A row of clear measuring cells hangs in a slot in an instrument's deck, and the slot's left end needs a filler that also keeps stray light off the last cell. The datum is the deck's top, 10 mm in from the slot's end. The slot is 13.4 mm wide with 4.5 mm corner radii. Round it runs a recess 1.5 mm deep and 22.6 mm wide, also with 4.5 mm corner radii, which ends 16 mm to the left. The first cell strip begins 14.4 mm to the right and hangs 31.5 mm deep. A photometer passes underneath with cheeks 18 mm apart and its base 33 mm down. The filler must lift out for cleaning and stand splashes of reagent. One goes into each of 120 machines a year.

The block is drawn for black acetal, in one piece. It is opaque, takes up little water, and mills cleanly in two set-ups. But strong acids and hypochlorite, both common in reagents for water tests, attack acetal, so it does not stand every splash. Before the block is made, the material must change to black polypropylene, which stands splashes of both and is milled to the same sizes.

The upper part is a flange of 28 x 22 mm. It rests in the recess and carries the block with no fastener. It stands 5 mm above the deck, which gives fingers something to lift, and ends 0.4 mm short of the first cell strip.

Below it a body of 19.6 x 13 mm fills the slot with 0.2 mm of play on each side, so the block stays in line. Its 4.5 mm corner radii match the slot's. The body reaches 31.5 mm down, as deep as the cells, and so shades the whole end of the last one. It passes between the photometer's cheeks with 2.5 mm on each side and 1.5 mm over its base.

The part in build123d (millimetres):

```python
"""End block."""

from build123d import *

CELL_PITCH = 8.75
CELLS = 17
STRIP = (CELL_PITCH * CELLS, 13, 31.5)
STRIP_FLANGE = (22, 1.5)
END_BLOCK = (28, 22, 5)
WELL_BODY = 19.6


def level(z):
    return Plane.XY.offset(z)


with BuildPart() as end:
    with BuildSketch(level(-STRIP_FLANGE[1])):
        RectangleRounded(*END_BLOCK[:2], 2)
    extrude(amount=END_BLOCK[2] + STRIP_FLANGE[1])
    with BuildSketch(level(-STRIP_FLANGE[1])):
        RectangleRounded(WELL_BODY, STRIP[1], 4.5)
    extrude(amount=STRIP_FLANGE[1] - STRIP[2])

result = end.part
```
